Inside a robot's wrist, a small motor drives the tool axis by a toothed belt. Design the plate that carries the motor and lets the belt be tightened. Sixty a year.

From the tool axis: the plate lies in a round recess, 132 across, and is clamped in a 6 mm space between the wrist's two halves, which bear on it alone and stay 0.3 mm apart at the rim. Their four M5 screws pass through on a 121 circle at 45°. Before that, two M4 screws at x = ±53 must hold it to the upper half while the belt is set. Pockets in the lower half, 14 across and 5 deep, take their heads.

The motor sits below, nominally at y = 41.7, and needs 1.5 mm of movement each way along y. It has a 5 mm flange with a 30 pilot, 2.5 high, and M4 clearance holes on a 46 circle at 45°. Its pulley, 24 across, goes up through the plate. A turning sleeve, 28 across, fills the centre and must never be touched. Rated motor torque is 0.48 N m.

The clamped space sets the thickness at 6 mm. The motor's screws are M4 x 10: past its 5 mm flange they reach 5 mm into the plate, about seven turns of thread. Screws of 12 mm would stand 1 mm out of the top and press on the upper half.

The whole plate slides, so every opening needs room for it. The disc is 129 across, 1.5 mm smaller all round than its recess. The centre hole is 34, which leaves the sleeve 1.5 mm even at the end of the travel. Two short slots at x = ±53 guide the movement along y. Four notches, 8.5 wide and open at the rim, pass the M5 screws in any position.

The motor's pilot fits a 30.3 hole, and the pulley goes through the same hole, so motor and pulley can be fitted as one unit with the belt already in place.

Once the M5 screws are tight they clamp the plate over a wide ring, and the M4 pair carries nothing. Mild steel S235 is laser cut, tapped and blackened.

CAD program (build123d, mm):

```python
"""J6 motor plate. Slides with its motor to tighten the belt, on two M4 screws of its own; the four M5 screws then clamp it between the wrist's halves"""

import math
from typing import NamedTuple
from build123d import *

UP = (0, 0, 1)
AHEAD = (1, 0, 0)
FAR = (0, 1, 0)
PITCH = {3: 0.5, 4: 0.7, 5: 0.8, 6: 1, 8: 1.25, 10: 1.5, 12: 1.75, 16: 2, 20: 2.5}
TAP_DRILL = {3: 2.5, 4: 3.3, 5: 4.2, 6: 5, 8: 6.8, 10: 8.5, 12: 10.2, 16: 14, 20: 17.5}
CLEARANCE = {3: 3.4, 4: 4.5, 5: 5.5, 6: 6.6, 8: 9, 10: 11, 12: 13.5, 16: 17.5, 20: 22}
HEAD = {3: 5.5, 4: 7, 5: 8.5, 6: 10, 8: 13, 10: 16, 12: 18, 16: 24, 20: 30}  # ISO 4762
SUNK_HEAD = 2.24  # ISO 10642, times the thread
DRILL_POINT = 118
LEAD_IN = 0.6


class Bolts(NamedTuple):
    """A circle of screws."""
    size: int
    circle: float
    count: int
    start: float = 0


class Motor(NamedTuple):
    """An AC servo with brake and absolute encoder; its flange face is z = 0, its shaft points up."""
    frame: float
    pilot: float
    pilot_h: float
    bolts: Bolts
    flange: float
    body: float
    cap: float
    cap_h: float
    shaft: float
    shaft_h: float
    key: float
    socket: float
    grams: float
    sold_as: str
    seal: tuple = ()  # where its shaft stands in grease


MOTOR_40 = Motor(40, 30, 2.5, Bolts(4, 46, 4, 45), 5, 84, 38, 20, 8, 22, 3, 10, 700, "AC servo motor 40, 150 W, 0.48 N m, 6000 rpm, 24 V brake, absolute encoder")
BELT_PITCH = 3
J6_PULLEY = 48
J6_MOTOR_PULLEY = 22
J6_BELT = 64
HEAD_SPIGOT = 132
HEAD_BOLTS = Bolts(5, 121, 4, 45)
J6_PLATE_T = 6
J6_PLATE_PLAY = 1.5
J6_PLATE_SCREWS = 106
J6_SLEEVE = (28, 26)


class Cut(NamedTuple):
    """Like holes or a pocket, from their mouths at spots, against the direction out."""
    kind: str
    spots: list
    out: tuple
    d: float
    depth: float
    through: bool = False
    sink: float = 0
    washer: float = 0


def tapped(spots, out, size, depth, through=False):
    return Cut("tap", spots, out, size, depth, through)


def facing(spot, out):
    """The plane at spot that looks along out."""
    return Plane(spot, x_dir=FAR if abs(Vector(out).X) > 0.999 else Vector(AHEAD).project_to_plane(Plane((0, 0, 0), z_dir=out)), z_dir=out)


def polar(radius, angle):
    return radius * math.cos(math.radians(angle)), radius * math.sin(math.radians(angle))


def circle_of(bolts, place):
    """The spots of a circle of screws about the z of a plane or location."""
    place = place.location if isinstance(place, Plane) else place
    return [tuple((place * Pos(*polar(bolts.circle / 2, bolts.start + k * 360 / bolts.count))).position) for k in range(bolts.count)]


def row(count, pitch):
    return [(k - (count - 1) / 2) * pitch for k in range(count)]


def counterbore_d(feature):
    return max(HEAD[feature.d], feature.washer) + (1 if feature.d < 10 else 2)


def drilled_depth(feature):
    """How far the drill's full diameter goes under a blind thread or reamed hole."""
    return feature.depth + {"tap": 2 * PITCH.get(feature.d, 0), "ream": 1}.get(feature.kind, 0)


def first_drill(feature):
    if feature.kind == "tap":
        return TAP_DRILL[feature.d]
    if feature.kind == "ream":
        return round(feature.d, 1) - (0.2 if feature.d <= 13 else 0.5)
    return feature.d if feature.kind == "drill" else CLEARANCE[feature.d]


def turned(outline):
    """The solid of an outline (radius, z) about z."""
    with BuildPart() as solid:
        with BuildSketch(Plane.XZ) as section:
            Polygon(*outline, align=None)
        revolve(section.sketch, Axis.Z)
    return solid.part


def hole_outline(feature):
    radius, deep = feature.d / 2, -feature.depth
    if feature.kind == "seat":
        return [(0, 0), (radius + LEAD_IN, 0), (radius, -LEAD_IN), (radius, deep), (0, deep)]
    if feature.kind == "pocket":
        return [(0, 0), (radius, 0), (radius, deep), (0, deep)]
    drill = first_drill(feature) / 2
    if feature.kind == "counterbore":
        wide = counterbore_d(feature) / 2
        return [(0, 0), (wide, 0), (wide, -feature.sink), (drill, -feature.sink), (drill, deep), (0, deep)]
    if feature.kind == "countersink":
        wide = round(SUNK_HEAD * feature.d, 1) / 2
        return [(0, 0), (wide, 0), (drill, drill - wide), (drill, deep), (0, deep)]
    if feature.through:
        return [(0, 0), (radius, 0), (radius, deep), (0, deep)]
    end = -drilled_depth(feature)
    under = [(drill, deep), (drill, end)] if feature.kind != "drill" else []
    return [(0, 0), (radius, 0), (radius, deep), *under, (0, end - drill / math.tan(math.radians(DRILL_POINT / 2)))]


def slot_between(a, b, width, plane=Plane.XY):
    a, b = Vector(a), Vector(b)
    with BuildSketch(plane) as slot:
        SlotCenterPoint((a + b) / 2, b, width)
    return slot.sketch


def cutters(feature):
    if feature.kind == "pocket" and len(feature.spots) == 2:
        plane = facing(feature.spots[0], feature.out)
        end = plane.to_local_coords(Vector(feature.spots[1]))
        return [Solid.extrude(slot_between((0, 0), (end.X, end.Y), feature.d, plane).face(), plane.z_dir * -feature.depth)]
    tool = turned(hole_outline(feature))
    return [facing(spot, feature.out).location * tool for spot in feature.spots]


def machine(*features):
    """Takes holes and pockets out of the part that is being built."""
    if features:
        add([cutter for feature in features for cutter in cutters(feature)], mode=Mode.SUBTRACT)


def pitch_radius(teeth):
    return teeth * BELT_PITCH / (2 * math.pi)


def belt_centres(belt, big, small):
    """The distance between two pulleys that a belt of so many teeth wraps."""
    free, step = belt * BELT_PITCH - math.pi * (pitch_radius(big) + pitch_radius(small)), pitch_radius(big) - pitch_radius(small)
    return (free + math.sqrt(free ** 2 - 8 * step ** 2)) / 4


J6_CENTRES = belt_centres(J6_BELT, J6_PULLEY, J6_MOTOR_PULLEY)
J6_PLATE_SPOTS = [(x, 0) for x in row(2, J6_PLATE_SCREWS)]
J6_PLATE_MOTOR_HOLES = tapped(circle_of(MOTOR_40.bolts, Pos(0, J6_CENTRES, J6_PLATE_T)), UP, 4, J6_PLATE_T, True)

with BuildPart() as disc:
    with BuildSketch():
        Circle(HEAD_SPIGOT / 2 - J6_PLATE_PLAY)
        Circle(J6_SLEEVE[0] / 2 + 2 * J6_PLATE_PLAY, mode=Mode.SUBTRACT)
        with Locations((0, J6_CENTRES)):
            Circle(MOTOR_40.pilot / 2 + 0.15, mode=Mode.SUBTRACT)
        with PolarLocations(HEAD_BOLTS.circle / 2 + 4, HEAD_BOLTS.count, HEAD_BOLTS.start):
            SlotCenterToCenter(8, CLEARANCE[5] + 2 * J6_PLATE_PLAY, mode=Mode.SUBTRACT)
        with Locations(*J6_PLATE_SPOTS):
            SlotCenterToCenter(2 * J6_PLATE_PLAY, CLEARANCE[4], rotation=90, mode=Mode.SUBTRACT)
    extrude(amount=J6_PLATE_T)
    machine(J6_PLATE_MOTOR_HOLES)

result = disc.part
```
